This section of a small servo's case carries the whole drive. Heights are above the servo's base, x from its middle; all axes are upright, on the long centre line.

- Case: 41×21 mm outside; cover (1 mm wall) joins at 6, top case (1.15 mm wall) at 15.8; the top case holds the upper ends of the pins and of the output shaft, and its 3.5 mm screw bosses reach down to 16.2; four 1.7 mm screws pass through on 35.2×15.2.
- Motor, x 8.3: 17 mm round, face at 14.7, 4 mm boss, two M1.6 screws at y ±5. Its 3.23 mm pinion ends at 17.85.
- Gear pins, 1.5 mm: x −0.3 from 14.7 (170 N), x 9 from 19.3. Their gears run on faces at 16.5 and 22; the first is 15.07 mm across. The second, 15.8 mm across, hangs down round its pin's support to 17.85; inside it is at least 6.9 mm wide up to 19.6, then narrows evenly to 4.1 mm at 22.
- Potentiometer, x −11.5: 10×10×4.5 below 14.7, 4.5 mm bush, 1.7×5 mm tapping screws at x −10.3, y ±6.9, up through lugs that lie from 9.7 to 11.2. Above it a 5×9×2.5 bearing, from 19.2 (100 N).
- Board top at 2.7; 6×3 mm lead grommet at the lower seam, −x end.

20,000 a year; no mould slides.

Motor and potentiometer hang below the gears, so one deck from 14.7 to 16.2 mm holds both and sets all the centres in a single moulding. PBT-GF30 is stiff and keeps its size in humid air; at this volume it is injection moulded.

The pins press into 1.485 mm seats. The second pin must start at 19.3, above the motor's pinion, so it stands on a hood over that pinion. The hood is cut flat about 0.9 mm from the motor's axis. This lets the first wheel reach the pinion, and the cut runs straight up, so the mould needs no slide.

A hollow pedestal lets the potentiometer's shaft through and ends in a 5.01 mm spigot for the bearing. A rim up to 17.4 enters the top case and lines up the shafts. Below, a curved wall and the side walls make the motor's pocket with 0.13 to 0.25 mm play a side, and two pegged ribs locate the board. The grommet's notch opens downward at the seam.

CAD program (CadQuery, mm):

```python
"""Middle case."""

from math import atan2, copysign, degrees, radians, tan
import cadquery as cq

LENGTH = 41
WIDTH = 21
CORNER = 1
EDGE = 0.2
DRAFT = tan(radians(0.5))
LOWER_SEAM, UPPER_SEAM, GROOVE, GROOVE_DEPTH = 6, 15.8, 0.2, 0.35
TOP_WALL = 1.15
MIDDLE_WALL = 1.95
COVER_WALL = 1
BOSS_WALL = 1.1
DECK_UNDER, DECK_TOP, RIM_TOP, RIM_WALL, LIP = 14.7, 16.2, 17.4, 1, 1
SNUG, FIT, PLAY, LEAD_IN, ROOT, RIB = 0.01, 0.05, 0.1, 0.3, 0.4, 0.9
DECK_RIB = (7, 1.5)  # reach and height
CRADLE_WIDTH, CRADLE_END, CRADLE_PLAY = 12, 7, 0.2
SCREW_PITCH = (35.2, 15.2)
SCREW_CLEAR = 1.9
BOSS_R = 1.75
COLUMN_R = 1.95
OUTPUT_X = -11.5
CENTRES = (8.6, 9.3, 9.3, 11.2)  # stage by stage from the motor to the output
CENTRE_X = OUTPUT_X + CENTRES[3]
MOTOR_X = CENTRE_X + CENTRES[0]
END_X = CENTRE_X + CENTRES[1]  # the end pin stands beyond the motor's axis, so the first gear drops straight past its post
FACE = (1, 1.6, 3.5, 4.4)
GAP, END_PLAY = 0.3, 0.15
FACE_GAP = END_PLAY + 0.2
GEAR1_Z = DECK_TOP + GAP
GEAR2_Z = GEAR1_Z + FACE[0] + FACE_GAP
GEAR3_Z = GEAR2_Z + FACE[1] + FACE_GAP
OUTPUT_Z = GEAR3_Z - 2 * GAP  # the last wheel reaches below its pinion
HOOD_R, HOOD_FLAT, HOOD_CEILING, HOOD_ROOF, POST_R, POST_TOP = 2.85, 0.85, 18.2, 19.3, 1.75, 22
PIN_D = 1.5
PIN_SEAT = 1.485
PIN_LEAD_IN = 0.15
CENTRE_PIN_Z, END_PIN_Z = DECK_UNDER, HOOD_ROOF
LOWER_BEARING = (5, 9, 2.5)
SPIGOT_D = 5.01
PEDESTAL_D = 6.2
PEDESTAL_TOP = OUTPUT_Z + LOWER_BEARING[2] - END_PLAY
MOTOR_D = 17
MOTOR_LENGTH = 12
MOTOR_BOSS = (4, 1.2)
MOTOR_SCREW = (1.6, 3, 3.2, 1.3)
MOTOR_SCREW_Y = 5
MOTOR_SCREW_SEAT = 15.7
MOTOR_BOSS_HOLE, MOTOR_SCREW_HOLE = MOTOR_BOSS[0] + 0.03, 1.7
POT_BUSH = (4.5, 1.2)
POT_SHAFT = 3
POT_SCREW, POT_PILOT = (1.7, 5, 3.2, 1.4), 1.4
POT_LUG_X, POT_LUG_Y, POT_LUG = 1.2, 6.9, (3.4, 1.5)  # two lugs: their place from the shaft, width and thickness
POT_LUG_Z = DECK_UNDER - POT_SCREW[1]
BOARD_THICK = 0.8
BOARD_TOP = DECK_UNDER - MOTOR_LENGTH
BOARD_Z = BOARD_TOP - BOARD_THICK
PEG_X = -13.9
PEG_Y = 7.3
PEG_D = 1
PEG_LENGTH = 1.3
PEG_RIB = (1.4, 2.9)
GROMMET_NECK = (6, 3)
GROMMET_SQUEEZE = 0.5
SCREWS = [(i * SCREW_PITCH[0] / 2, j * SCREW_PITCH[1] / 2) for i in (-1, 1) for j in (-1, 1)]
MOTOR_SCREWS = [(MOTOR_X, j * MOTOR_SCREW_Y) for j in (-1, 1)]
POT_SCREWS = [(OUTPUT_X + POT_LUG_X, j * POT_LUG_Y) for j in (-1, 1)]
PEGS = [(PEG_X, j * PEG_Y) for j in (-1, 1)]
OUTPUT, CENTRE, MOTOR, END = (OUTPUT_X, 0), (CENTRE_X, 0), (MOTOR_X, 0), (END_X, 0)


def placed(body, places):
    """Copies of a body, one at each place."""
    shape = body.val()
    return cq.Workplane("XY").pushPoints(places or [(0, 0)]).eachpoint(lambda loc: shape.moved(loc))


def turned(profile, *places):
    """Revolves (radius, z) points about an upright axis at each place; the profile is closed along the axis."""
    points = [(0, profile[0][1]), *profile, (0, profile[-1][1])]
    body = cq.Workplane("XZ").polyline(points).close().revolve(360, (0, 0, 0), (0, 1, 0))
    return placed(body, places)


def drafted(radius, z0, z1):
    """Profile of a boss or bore that narrows from z0 to z1."""
    return [(radius, z0), (radius - DRAFT * abs(z1 - z0), z1)]


def rooted(radius, z0, z1):
    """Profile of a drafted boss that flares at its root, z0."""
    return [(radius + ROOT, z0), *drafted(radius, z0 + copysign(ROOT, z1 - z0), z1)]


def led_in(radius, z0, z1, lead=LEAD_IN):
    """Profile of a straight seat with a chamfer at its mouth, z0."""
    return [(radius + lead, z0), (radius, z0 + (lead if z1 > z0 else -lead)), (radius, z1)]


def block(length, width, z0, z1, *places, corner=EDGE, inset=None):
    """A rounded block or slot at each place, which narrows from z0 to z1 by the mould's draft, or by inset a side."""
    high = abs(z1 - z0)
    if inset is None:
        inset = DRAFT * high
    root = cq.Plane((0, 0, z0), (1, 0, 0), (0, 0, z1 - z0))
    outline = cq.Sketch().rect(length, width).vertices().fillet(corner)
    body = cq.Workplane(root).placeSketch(outline).extrude(high, taper=degrees(atan2(inset, high)))
    return placed(body, places)


def storey(z0, z1, set_in=0, corner=CORNER, inset=None):
    """A length of the case's outline, set in all round, that narrows from z0 to z1."""
    return block(LENGTH - 2 * set_in, WIDTH - 2 * set_in, z0, z1, corner=corner, inset=inset)


def corners(radius, z0, z1):
    """The four corners to keep out of a room, each rounded about its screw."""
    places = [(x + copysign(radius, x), y + copysign(radius, y)) for x, y in SCREWS]
    return block(4 * radius, 4 * radius, z0, z1, *places, corner=radius)


wall_top, lip_end = UPPER_SEAM - GROOVE, LOWER_SEAM - LIP
spigot, lip = TOP_WALL + SNUG, COVER_WALL + PLAY
pocket_r, boss_end = MOTOR_D / 2 + CRADLE_PLAY, POT_LUG_Z + POT_LUG[1]
seat_r, bush_top = SPIGOT_D / 2, DECK_UNDER + POT_BUSH[1] + PLAY

# With the side walls, a curved wall and a rib make the motor's pocket
cradle = (
    turned(rooted(pocket_r + BOSS_WALL, DECK_UNDER, CRADLE_END), MOTOR)
    .intersect(block(MOTOR_D, CRADLE_WIDTH, DECK_UNDER, CRADLE_END, CENTRE))
    .union(block(MOTOR_D / 2, BOSS_WALL, DECK_UNDER, CRADLE_END, (LENGTH / 2, 0)))
)

# Lower room, with screw columns in its corners
room = (
    storey(lip_end, DECK_UNDER, MIDDLE_WALL, 0.8)
    .edges(">Z")
    .fillet(ROOT)
    .cut(corners(COLUMN_R, DECK_UNDER, lip_end))
    .cut(cradle)
    .union(turned([(pocket_r + FIT, lip_end), *drafted(pocket_r, CRADLE_END, DECK_UNDER)], MOTOR))
)

# The side walls are eased for the potentiometer's lugs and screw heads, all the way in
room = room.union(turned(drafted(POT_LUG[0] / 2 + CRADLE_PLAY, lip_end, boss_end), *POT_SCREWS))

# Bosses for the potentiometer's screws, and the grommet's notch
pot_bosses = [(x, y + copysign(BOSS_R, y)) for x, y in POT_SCREWS]
room = (
    room.cut(block(2 * BOSS_R, 4 * BOSS_R, DECK_UNDER, boss_end, *pot_bosses, corner=BOSS_R - 0.1))
    .union(turned([(SCREW_CLEAR / 2, boss_end), *drafted(POT_PILOT / 2, boss_end + LEAD_IN, POT_LUG_Z + POT_SCREW[1] + 0.6)], *POT_SCREWS))
    .union(block(2 * MIDDLE_WALL + 1, GROMMET_NECK[0] + FIT, lip_end, LOWER_SEAM + GROMMET_NECK[1] - GROMMET_SQUEEZE, (-LENGTH / 2, 0)))
)

# Bores for the potentiometer's bush and shaft, and for the motor's boss and pinion
room = (
    room.union(turned([*led_in((POT_BUSH[0] + FIT) / 2, DECK_UNDER, bush_top), *drafted((POT_SHAFT + GAP) / 2 + FIT, bush_top, PEDESTAL_TOP)], OUTPUT))
    .union(turned([(MOTOR_BOSS_HOLE / 2 + LEAD_IN, DECK_UNDER), *drafted(MOTOR_BOSS_HOLE / 2, DECK_UNDER + LEAD_IN, HOOD_CEILING)], MOTOR))
)

# The hood covers the motor's pinion, is open toward the first gear, and carries the end pin
hood = (
    turned(drafted(HOOD_R, DECK_TOP, HOOD_ROOF), MOTOR)
    .union(turned(drafted(POST_R, HOOD_ROOF, POST_TOP), END))
    .cut(block(HOOD_R, 3 * HOOD_R, POST_TOP, DECK_TOP, (MOTOR_X - HOOD_FLAT - HOOD_R / 2, 0)))
)

# Seat of the lower bearing, with three ribs
pedestal = (
    turned([*rooted(PEDESTAL_D / 2, DECK_TOP, OUTPUT_Z), (seat_r, OUTPUT_Z), (seat_r, PEDESTAL_TOP - LEAD_IN), (seat_r - EDGE, PEDESTAL_TOP)], OUTPUT)
    .union(block(RIB, 2 * DECK_RIB[0], DECK_TOP, DECK_TOP + DECK_RIB[1], OUTPUT))
    .union(block(DECK_RIB[0], RIB, DECK_TOP, DECK_TOP + DECK_RIB[1], (OUTPUT_X - DECK_RIB[0] / 2, 0)))
)

# The deck and its raised rim fit the top case snugly, so the two bearings and the pins' sockets line up
lean = DRAFT * (RIM_TOP - LEAD_IN - UPPER_SEAM)
rim = (
    storey(UPPER_SEAM, RIM_TOP - LEAD_IN, spigot, 0.8)
    .union(storey(RIM_TOP - LEAD_IN, RIM_TOP, spigot + lean, 0.8 - lean, inset=EDGE))
    .cut(storey(RIM_TOP, DECK_TOP, spigot + RIM_WALL, 0.8))
    .cut(corners(BOSS_R + PLAY, RIM_TOP, DECK_TOP))
)

# Walls, with a fine groove at each seam
case = (
    storey(wall_top, LOWER_SEAM + GROOVE)
    .union(storey(LOWER_SEAM + GROOVE, LOWER_SEAM, GROOVE_DEPTH, CORNER - GROOVE_DEPTH))
    .union(storey(wall_top, UPPER_SEAM, GROOVE_DEPTH, CORNER - GROOVE_DEPTH))
)

# A lip enters the bottom cover; the first gear lies on a low boss
case = (
    case.union(storey(LOWER_SEAM, lip_end + LEAD_IN, lip, 0.8, inset=0))
    .union(storey(lip_end + LEAD_IN, lip_end, lip, 0.8, inset=LEAD_IN / 2))
    .union(turned(drafted(PIN_D + GAP, DECK_TOP, GEAR1_Z), CENTRE))
    .union(rim)
    .union(hood)
    .union(pedestal)
    .cut(room)
)

# Two ribs reach down to the board near the grommet's end, and end in pegs
peg_ribs = [(x, copysign(WIDTH / 2 - lip - PLAY - PEG_RIB[1] / 2, y)) for x, y in PEGS]
case = (
    case.union(block(*PEG_RIB, DECK_UNDER, BOARD_TOP, *peg_ribs))
    .union(turned([(PEG_D / 2, BOARD_TOP), (PEG_D / 2, BOARD_Z), (PEG_D / 2 - EDGE, BOARD_TOP - PEG_LENGTH)], *PEGS))
)

# Seats of the pins; the centre one runs through the deck and stops on the pocket's wall
case = (
    case.cut(turned(led_in(PIN_SEAT / 2, POST_TOP, END_PIN_Z, PIN_LEAD_IN), END))
    .cut(turned(led_in(PIN_SEAT / 2, GEAR1_Z, CENTRE_PIN_Z, PIN_LEAD_IN), CENTRE))
)

# Screw holes
case = (
    case.cut(turned([*drafted((MOTOR_SCREW[2] + GAP) / 2, DECK_TOP, MOTOR_SCREW_SEAT), (MOTOR_SCREW_HOLE / 2, MOTOR_SCREW_SEAT), (MOTOR_SCREW_HOLE / 2, DECK_UNDER)], *MOTOR_SCREWS))
    .cut(turned([(SCREW_CLEAR / 2 + FIT, lip_end), (SCREW_CLEAR / 2 - FIT, wall_top), (SCREW_CLEAR / 2, DECK_TOP)], *SCREWS))
)

result = case
```
